- Connects a soft silicone hose to the lid of a disposable culture vessel.
- The hose has a 6.4 mm bore and is 9.6 mm outside. A cable tie 2.5 mm wide secures it.
- The lid is polystyrene, 3 mm thick, with a 7.1 mm hole. The joint must be permanent and sterile, and nothing may stand out below the lid.
- It passes up to 5 L/min of gas, or liquids, at no more than 0.2 bar.
- It touches the culture's gas and feeds, is irradiated once, and is thrown away.
- Eight per vessel: 4000 a year with 500 new stations, and eight more for each of the some tens of vessels that every station uses in a year.

Polystyrene matches the lid, so the two can be welded. The numbers justify an injection mould.

The hose grips a crest 7.7 mm across, 1.2 times its bore. Behind it the stem falls to 7 mm, and the tie closes the hose there, where it can't slip over the crest. That step is an undercut which stiff polystyrene can't be pulled past. The part is therefore moulded lying, between halves that part along its axis, and separate from the lid.

The tip narrows to 6 mm, so the hose starts easily. A flange 10 mm across and 2 mm thick sits on the lid for the weld, and a 3 mm spigot fills the hole flush with the underside.

The bore tapers from 4.5 mm at the lid to 4.1 mm at the tip, so that the core pin draws out. At its narrowest, 5 L/min flows at about 6 m/s.

The part in CadQuery (millimetres):

```python
"""Hose barb. For hose of 6.4 mm bore. Its crest needs a split mould, so it is welded into the head plate"""

import cadquery as cq

SKIN = 3
SPIGOT_H = 17
BARB_R = 3.5
CREST_R = 3.85
ROOT_R = 4

BARB_IN = [(2.25, -SKIN), (2.05, SPIGOT_H)]
BARB_OUT = [(3, SPIGOT_H), (CREST_R, SPIGOT_H - 4), (CREST_R, SPIGOT_H - 4.5), (BARB_R, SPIGOT_H - 4.5), (BARB_R, 6), (ROOT_R, 2),
            (5, 2), (5, 0), (BARB_R, 0), (BARB_R, -SKIN)]
profile = BARB_IN + BARB_OUT

result = (
    cq.Workplane("XZ")
    .polyline(profile)
    .close()
    .revolve(360, (0, 0, 0), (0, 1, 0))
    # root of the barb, where it meets the collar
    .edges("%CIRCLE")
    .filter(lambda e: abs(e.radius() - ROOT_R) < 1e-3)
    .fillet(0.5)
)
```
